This part is the backbone of a 70 kg floor scrubbing robot: wheels, nose and tool lifts hang below it, and the body stands on it. 1,500 are needed a year, for damp indoor use.

Datum: the robot's middle, x to its left, y to its rear, in mm.
- Wheel brackets bolt on below with M6 at (±98; 92, 138, 184) and (±172; 92, 146, 198), and are located at (±98; 110, 166).
- Each tyre pushes up with 250 N at x = ±187.5, y = 145, partly through a spring at (±135.5, 184) round an M6 rubber stop.
- Nose supports, M6: (±45, -208), (±150, -174).
- Body supports, M6: (±184, -40), (±184, -104), (±150, -150), (±196, 120), (±22, 210).
- Lift anchors, M5: (48; 147, 165), (-14; 113, 131).
- Hoses and loom pass at x ±70, y 31 to 88. A 50 mm lidar passes at (0, -165), pipes of 12 and 16 mm at (-191, 48) and (58, 110).
- Small units hang below on M3 screws: the lidar at (±26; -191, -139), a water pump at x -211 and -163, y -133 and -77, a water valve at x -193 and -159, y -30 and -14, and two sensors for drops in the floor at (±131, 214) and (±153, 214).
- The skirt, held by M3 screws at (±70, -222), (±233; -115, 70, 116) and (±229, 169), leaves x ±243 and y -238 to 227, with corners of 80 to 100 radius and a bowed front.

Everything bolts to one level, so a flat plate does the job without a welded frame. S235 is laser-cut with all holes in one setting, so the wheels' positions don't depend on a fitter.

Thickness follows from bending between the wheels. With all weight on the centre line, the weakest section runs through the two anchor holes at x = -14, behind the hose opening. There 250 N x 173.5 mm = 43 N·m acts on 122 mm of plate, which gives 133 MPa at 4 mm. At 3 mm it would be 236 MPa, the steel's yield point.

Holes of 8.7 and 6.4 mm take pressed-in M6 and M5 nuts and standoffs, since nobody can hold a nut inside the closed body. Four 4 mm holes take pilot pins for the brackets. Small units and the skirt get M3 threads cut in the plate itself. The outline follows the skirt, about 5 mm inside its wall. Powder coat keeps rust off.

The part in FreeCAD (millimetres):

```python
"""Chassis. z = 0 is the floor under the robot's middle, and the plate's underside lies at 177."""

import math
import FreeCAD as App
import Part
from FreeCAD import Vector

SKIRT_LOW = 68
SKIRT_TOP = 184
SKIRT_FOOT = dict(half=252, front=-250, rear=234, nose=100, tail=85)
SKIRT_HEAD = dict(half=249, front=-241, rear=231, nose=104, tail=85)
SKIRT_CROWN = 800
FRONT_SKIRT_SCREWS = [(s * x, y) for s in (-1, 1) for x, y in ((70, -222), (233, -115), (233, 70))]
REAR_SKIRT_SCREWS = [(s * x, y) for s in (-1, 1) for x, y in ((233, 116), (229, 169))]
CHASSIS_Z = 177
CHASSIS_T = 4
CLINCH = {3: (4.2, 6.3, 1.5), 4: (5.4, 7.9, 2), 5: (6.4, 8.7, 2), 6: (8.7, 11, 4)}  # self-clinching nuts and standoffs by thread: hole, and a nut's body
FLOOR_PROPS, GATE_SCREWS = [(s * 196, 120) for s in (-1, 1)], [(s * 150, -150) for s in (-1, 1)]
KEEL_SCREWS = [(98, y) for y in (92, 138, 184)]
KEEL_PILOTS = [(98, y) for y in (110, 166)]
PILOT_D = 4
CHEEK_SCREWS = [(172, y) for y in (92, 146, 198)]
NOSE_POSTS = [(s * x, y) for s in (-1, 1) for x, y in ((45, -208), (150, -174))]  # staggered, to take a knock on the caster
LIDAR_AT, LIDAR_D, LIDAR_PITCH = (0, -165), 50, 52
CLIFF_PITCH = 22
REAR_CLIFF_AT = [(s * 142, 214) for s in (-1, 1)]  # behind the drive wheels
PUMP_AT, PUMP_SIZE = (-187, -105), (40, 70, 48)
VALVE_AT, VALVE_SIZE = (-176, -22), (26, 30, 62)
ARM_X = 135.5
ARM_SPRING_Y = 184
DECK_RAM_X, DECK_ANCHOR = 74, (156, 163)
MOP_RAM_X, MOP_ANCHOR = -40, (122, 163)
RAMS = {"deck": (DECK_RAM_X, DECK_ANCHOR), "mop": (MOP_RAM_X, MOP_ANCHOR)}
ANCHOR_SIDE = {"deck": -1, "mop": 1}  # the side of its actuator on which each anchor stands
ANCHOR_SCREWS = [(26, -9), (26, 9)]
CLEAN_FRONT = 26
SHAFT_HALF, SHAFT_REAR = 70, 88  # the upright shaft for hoses and loom
OUTLET_AT = (-191, 48)
OVERFLOW_AT = (58, 110)
OVERFLOW_D = 16
FRONT_POSTS = [(s * 184, -40) for s in (-1, 1)]
SHELF_SCREWS = [(s * 184, -104) for s in (-1, 1)]
FLOOR_SCREWS = [(-22, 210), (22, 210)]
X, Y, Z = Vector(1, 0, 0), Vector(0, 1, 0), Vector(0, 0, 1)
SIDES = (-1, 1)


def both(points):
    return [(s * x, y) for s in SIDES for x, y in points]


def through(d, points):
    """Round cutters through the plate."""
    return [Part.makeCylinder(d / 2, CHASSIS_T, Vector(x, y, CHASSIS_Z)) for x, y in points]


def between(foot, head, share):
    return {key: foot[key] + (head[key] - foot[key]) * share for key in foot}


def plan(z, inset, half, front, rear, nose, tail, crown):
    """A plan outline: a crowned front, straight sides, a flat rear, and four round corners."""
    half, front, rear, nose, tail, crown = half - inset, front + inset, rear - inset, nose - inset, tail - inset, crown - inset
    brow = Vector(0, front + crown, 0)
    fore = Vector(half - nose, brow.y - math.sqrt((crown - nose) ** 2 - (half - nose) ** 2), 0)
    aft = Vector(half - tail, rear - tail, 0)
    ahead = (fore - brow).normalize()

    def arc(centre, r, u, v):
        return [centre + u * r, centre + (u + v).normalize() * r, centre + v * r]

    def flip(p):
        return Vector(-p.x, p.y, 0)

    left = [arc(fore, nose, ahead, X), [fore + X * nose, aft + X * tail], arc(aft, tail, X, Y)]
    runs = [[flip(left[0][0]), Vector(0, front, 0), left[0][0]], *left, [left[2][2], flip(left[2][2])]]
    runs += [[flip(p) for p in run[::-1]] for run in left[::-1]]
    edges = []
    for run in runs:
        points = [p + Z * z for p in run]
        curve = Part.Arc(*points) if len(points) == 3 else Part.LineSegment(*points)
        edges.append(curve.toShape())
    return Part.Wire(edges)


def skirt_plan(z, inset):
    return plan(z, inset, **between(SKIRT_FOOT, SKIRT_HEAD, (z - SKIRT_LOW) / (SKIRT_TOP - SKIRT_LOW)), crown=SKIRT_CROWN)


def feet(at, size):
    """The four screws of a cased unit, on its two flanges."""
    return [(at[0] + s * (size[0] / 2 + 4), at[1] + t * (size[1] / 2 - 7)) for s in SIDES for t in SIDES]


def pair(at, pitch):
    return [(x + s * pitch / 2, y) for x, y in at for s in SIDES]


def corners_of(at, size, margin=5):
    return [(at[0] + s * (size[0] / 2 - margin), at[1] + t * (size[1] / 2 - margin)) for s in SIDES for t in SIDES]


def anchor_screws():
    return [(x + ANCHOR_SIDE[name] * u, y + v) for name, (x, (y, _)) in RAMS.items() for u, v in ANCHOR_SCREWS]


def lidar_screws():
    return corners_of(LIDAR_AT, (LIDAR_PITCH, LIDAR_PITCH), 0)


def spacers():
    return FRONT_POSTS + SHELF_SCREWS + FLOOR_SCREWS + GATE_SCREWS + FLOOR_PROPS


def shaft_opening():
    front = CLEAN_FRONT + 5
    box = Part.makeBox(2 * SHAFT_HALF, SHAFT_REAR - front, CHASSIS_T, Vector(-SHAFT_HALF, front, CHASSIS_Z))
    return box.makeFillet(6, [e for e in box.Edges if e.BoundBox.ZLength > CHASSIS_T / 2])


plate = Part.Face(skirt_plan(CHASSIS_Z, 8)).extrude(Z * CHASSIS_T)

cuts = [shaft_opening()]
cuts += through(LIDAR_D + 2, [LIDAR_AT])
cuts += through(16, [OUTLET_AT])
cuts += through(OVERFLOW_D + 6, [OVERFLOW_AT])
cuts += through(PILOT_D, both(KEEL_PILOTS))
cuts += through(6.6, NOSE_POSTS)
cuts += through(CLINCH[6][0], both(KEEL_SCREWS + CHEEK_SCREWS + [(ARM_X, ARM_SPRING_Y)]) + spacers())
cuts += through(CLINCH[5][0], anchor_screws())
cuts += through(3, FRONT_SKIRT_SCREWS + REAR_SKIRT_SCREWS + lidar_screws() + pair(REAR_CLIFF_AT, CLIFF_PITCH) + feet(PUMP_AT, PUMP_SIZE) + feet(VALVE_AT, VALVE_SIZE))

result = plate.cut(cuts)
Part.show(result)
```
